Two pillow blocks carry a short shaft, which passes drive from a gear to a chain, on top of a gantry beam, and this part is their common seat. Each block has a foot of 165 x 48 mm and 17 mm thick, held by two M12 bolts 121 mm apart; the blocks stand 100 mm apart along the shaft, whose axis lies 42.9 mm above the seat. The seat's top must lie 37 mm above the beam, on two steel risers 25 mm high and 20 mm wide that run along the shaft's direction 35 mm to either side of its axis. In a jam the chain pulls the shaft sideways between the blocks with up to 8 kN, and the gear, 50 mm outside one block, lifts it with up to 3.2 kN; the bolts are put in from above, with no nuts to hold below, and 40 seats are needed a year.

M12 nuts, 10.8 mm high, would fit in the 25 mm under the seat, but each would have to be held there while its bolt is turned from above. So the bolts get threads in the seat itself. The risers leave 37 - 25 = 12 mm, so I use 12 mm S235 plate, laser-cut and tapped M12: one full diameter of thread.

The pull tips the blocks: 8 kN x 42.9 mm = 343 N m. Over the 121 mm between bolts that is 2.8 kN, shared by two bolts. The gear lifts the nearer block with 3.2 x 150 / 100 = 4.8 kN, or 2.4 a bolt. The worst bolt sees about 4 kN, which its thread holds easily.

The outline follows the feet. They cover 165 x 148 together, and the plate is 168 x 150. The four holes lie on a grid of 121 x 100. They are 60.5 from the axis, while the risers end at 45, so a bolt's tip can come through without striking one. A single plate under both blocks also keeps their seats in one plane, and so the shaft straight.

The model, in OpenSCAD:

```openscad
// Countershaft pad.

$fn = 96;

post_y = 820;
head = [200, 152, 12];
pillow_bolts = 121;
pillow_y = 725;
counter_y = [pillow_y, post_y + 5];
counter_pad = [168, 150, head[2]];

d = 12;
radius = 4;
eps = 0.01;

module holes(d, across, along, depth) {
    for (i = [-1, 1], j = [-1, 1])
        translate([i * across / 2, j * along / 2, -eps])
            cylinder(d = d, h = depth + 2 * eps);
}

module plate(size, radius) {
    linear_extrude(size[2])
        offset(r = radius)
            square([size[0] - 2 * radius, size[1] - 2 * radius], center = true);
}

difference() {
    plate(counter_pad, radius);
    holes(d, pillow_bolts, counter_y[1] - counter_y[0], counter_pad[2]);
}
```
